The heart of a pipette controller is a body that joins pipette, bulb and room air through two opposed sprung poppets on one vertical axis; the datum is the middle of a 2 mm lever finger that moves 5 mm up and down between their 3 mm rods and reaches from 4.5 mm in front of the axis to 2.8 behind it. Rubber seats (10.2 mm across, 2 mm thick, with a lip 4.7 mm across and 2 mm long toward the finger) lie at 18 above and below, a third seals the upper rod at 10 with a spool up to the seat above it, and ABS caps with 10.3 mm sleeves close the ends airtight at 23 above and 35.4 below, where the pipette's air arrives. In front, the lever's plate runs from 12.75 to 14.55 off the axis and reaches 12 above the datum, and a blow-out dome with a 13.4 mm mouth and a 19 mm flange sits 16.3 off the axis at 13 above. The housing's two shells hold the body in 1 mm cradles, cut 0.15 clear of barrel and riser and centred 33.1 below the datum in both shells and 13 above in the rear one; suction reaches 10 kPa, yearly need is 50,000.

Air from below must reach the upper valve and the dome without crossing the finger's path. A riser with a 4.8 mm bore, 9 mm in front of the axis, carries it up between finger and plate. A duct at 16 mm passes over the plate, which tops out at 12, and links riser, dome and upper valve.

ABS is chosen because the caps are ABS and can be welded on ultrasonically. The body is injection moulded, parted through its axes, with three side cores: one for each valve and one for the dome's cup. They butt and never cross, and the barrels widen in drafted steps toward their mouths.

The barrels are 10.5 mm wide with 1.6 mm walls. The window gives the finger 0.5 mm beyond its travel, and a thin web behind it ties both halves together. A 14.6 mm boss stretches the dome's mouth. A narrow ridge under the rod seal clamps it, and cross holes at 12 mm below let in room air.

The part in OpenSCAD (millimetres):

```openscad
// Valve body. Two valves in line with the lever's window between them, a riser in front, and the dome's boss

$fn = 96;
EPS = 0.01;

DRAFT = 0.01;  // mm a mm
DRAFT_ANGLE = 0.6;  // degrees
PLAY = 0.1;
RUN = 0.15;  // a side, where moulded pieces slide or nest
ROOT_R = 0.4;
DOME_Z = 66;
CRADLE_T = 1;
VALVE_Z = 53;
TRAVEL = 5;
END_PLAY = 0.5;
FINGER_T = 2;
VALVE_WALL = 1.6;
ROD_D = 3;
HEAD_T = 2;
BEAD_SINK = 0.1;
SEAT_Z = 18;
GLAND_Z = 10;
SEAT_T = 2;
SEAT_SQUEEZE = 0.4;
SEAT_LIP = 2;
CLAMP_D = 9.1;  // a narrow ridge clamps each seat, so that its rubber has room to move
RIDGE_H = 0.5;
RIDGE_W = 0.9;
BARREL_BORE = 10.5;
POCKET_D = 5;
PORT_Z = 16;
VENT_Z = 12;
PORT_D = 2;
DUCT_D = 6.6;  // the duct to the dome passes over the lever's plate
DUCT_BORE = 4;
RISER_Y = -9;
RISER_D = 7.2;
RISER_BORE = 4.8;
CHANNEL_H = 4;
SPRING_L = 12;
BODY_TOP = 23;
LID_T = 1.5;
LEDGE = 1.5;
SPRING_RIB_H = 1.5;
WINDOW = FINGER_T / 2 + TRAVEL + END_PLAY;
HEAD_Z = SEAT_Z + SEAT_T - BEAD_SINK;
SPRING_Z = HEAD_Z + HEAD_T;
BODY_FOOT = SPRING_Z + SPRING_L + SPRING_RIB_H;
BARREL_R = BARREL_BORE / 2 + VALVE_WALL;
SEAMS = [[0, BARREL_R], [RISER_Y, RISER_D / 2]];  // y and radius of the welds round barrel and riser
CRADLE_Z = LID_T + CRADLE_T / 2 + 2 * RUN - BODY_FOOT;
FINGER_BACK = 2.8;
DOME_Y = -16.3;
DOME_FLANGE_D = 19;
BOSS_D = 14.6;  // the dome is stretched over it
BOSS_L = 5;
BOSS_WALL = 1.3;

function xy(p) = [p[0], p[1]];
function unit(v) = v / norm(v);

// The arc of radius r that rounds the corner q between its neighbours p and s.
function arc(p, q, s, r, steps = 16) =
    let (u = unit(p - q), v = unit(s - q),
         half = acos(u * v) / 2,
         centre = q + unit(u + v) * r / sin(half),
         from = q + u * r / tan(half) - centre,
         to = q + v * r / tan(half) - centre,
         start = atan2(from[1], from[0]),
         sweep = (atan2(to[1], to[0]) - start + 540) % 360 - 180)
    [for (i = [0:steps]) let (a = start + sweep * i / steps) centre + r * [cos(a), sin(a)]];

// The solid of revolution about Z of an outline of [r, z], or [r, z, radius] at a rounded corner.
module turned(outline) {
    n = len(outline);
    rotate_extrude()
        polygon([for (i = [0:n - 1])
            each len(outline[i]) == 3
                ? arc(xy(outline[(i + n - 1) % n]), xy(outline[i]), xy(outline[(i + 1) % n]), outline[i][2])
                : [outline[i]]]);
}

// Along the dome's axis, outward from its flange, at height z on the valve body.
module on_dome(z) {
    translate([0, DOME_Y, z]) rotate([90, 0, 0]) children();
}

// The outline of a narrow ring with its crest at z, standing up (1) or hanging down (-1), from the inside outward.
function ridge(d, z, way) =
    let (root = z - way * RIDGE_H)
    [[(d - RIDGE_W) / 2, root], [d / 2 - RIDGE_W / 6, z], [d / 2 + RIDGE_W / 6, z], [(d + RIDGE_W) / 2, root]];

// The stepped bore of one valve: the rod's guide, the pocket for a lip, the ledge for a seat, and the barrel.
module valve_bore(end, ledge, clamp = []) {
    guide = ROD_D / 2 + PLAY;
    pocket = POCKET_D / 2;
    floor_z = GLAND_Z - SEAT_LIP - 3 * PLAY;
    bore = BARREL_BORE / 2;
    turned([
        [0, WINDOW - EPS], [guide, WINDOW - EPS], [guide, floor_z],
        [pocket - DRAFT * (ledge - floor_z), floor_z], [pocket, ledge],
        each clamp,
        [bore, ledge], [bore + DRAFT * (end - ledge), end + EPS], [0, end + EPS]
    ]);
}

// The suction valve's bore; the vent valve's, with the riser; the dome's cup, with its duct over the riser to the suction valve.
module valve_passages() {
    bore = BOSS_D / 2 - BOSS_WALL;
    duct = DUCT_BORE / 2;
    back = DOME_Y + BARREL_R;
    crest = GLAND_Z + SEAT_SQUEEZE;
    riser_h = BODY_FOOT + PORT_Z;
    channel_top = PORT_D / 2 - CHANNEL_H * tan(1);

    valve_bore(BODY_TOP, crest - RIDGE_H, ridge(CLAMP_D, crest, 1));

    rotate([0, 180, 0]) valve_bore(BODY_FOOT, SEAT_Z);
    translate([0, RISER_Y, -BODY_FOOT - EPS])
        cylinder(h = riser_h + EPS, r1 = RISER_BORE / 2, r2 = RISER_BORE / 2 - riser_h * tan(DRAFT_ANGLE));
    // from the vent chamber to the riser
    translate([0, 0, -BODY_FOOT]) rotate([90, 0, 0])
        linear_extrude(-RISER_Y)
            polygon([[-PORT_D / 2, -EPS], [PORT_D / 2, -EPS], [channel_top, CHANNEL_H], [-channel_top, CHANNEL_H]]);

    on_dome(DOME_Z - VALVE_Z)
        turned([[0, 0], [bore - PLAY, 0, ROOT_R], [bore, BOSS_L + EPS], [0, BOSS_L + EPS]]);
    on_dome(PORT_Z)
        turned([[0, DOME_Y], [PORT_D / 2, DOME_Y], [PORT_D / 2, back], [duct, back], [duct + PLAY, EPS], [0, EPS]]);
}

module weld_flange(seams, z) {
    for (seam = seams)
        translate([0, seam[0], z]) cylinder(h = LID_T, r = seam[1] + LEDGE);
}

// web round the lever's window
module web() {
    rotate([90, 0, 90])
        linear_extrude(VALVE_WALL, center = true)
            difference() {
                translate([RISER_Y, -SEAT_Z])
                    square([BARREL_R - 3 * PLAY - RISER_Y, 2 * SEAT_Z]);
                translate([RISER_Y - EPS, -WINDOW - 0.5])
                    square([FINGER_BACK + 0.7 - RISER_Y + EPS, 2 * WINDOW + 1]);
            }
}

waist = POCKET_D / 2 + VALVE_WALL;
collar = CRADLE_Z + CRADLE_T / 2 + 2 * RUN;
boss = BOSS_D / 2;
flange = DOME_FLANGE_D / 2;
guide = ROD_D / 2 + VALVE_WALL;

difference() {
    union() {
        turned([[0, WINDOW], [guide, WINDOW], [BARREL_R, GLAND_Z - VALVE_WALL], [BARREL_R, BODY_TOP], [0, BODY_TOP]]);
        turned([[0, -WINDOW], [guide, -WINDOW], [waist, -WINDOW - 1], [waist, 3 - SEAT_Z, 1],
                [BARREL_R, VALVE_WALL - SEAT_Z], [BARREL_R, -BODY_FOOT], [0, -BODY_FOOT]]);
        weld_flange([SEAMS[0]], BODY_TOP - LID_T);
        weld_flange(SEAMS, -BODY_FOOT);
        // over the shells' cradles
        turned([[0, collar], [BARREL_R + LEDGE, collar], [BARREL_R + LEDGE, collar + 1],
                [BARREL_R, collar + 2], [0, collar + 2]]);
        translate([0, RISER_Y, -BODY_FOOT])
            cylinder(h = BODY_FOOT + PORT_Z + END_PLAY, r = RISER_D / 2);
        web();
        on_dome(DOME_Z - VALVE_Z)
            turned([[0, -BOSS_WALL - PLAY], [flange, PLAY - BOSS_WALL], [flange, 0],
                    [boss + DRAFT * BOSS_L, 0], [boss, BOSS_L, ROOT_R], [0, BOSS_L]]);
        on_dome(PORT_Z)
            translate([0, 0, DOME_Y]) cylinder(h = -DOME_Y, r = DUCT_D / 2);
    }
    valve_passages();
    // lets room air in over the vent seat
    translate([0, 0, -VENT_Z]) rotate([90, 0, 90])
        cylinder(h = 2 * BARREL_R, r = PORT_D / 2, center = true);
}
```
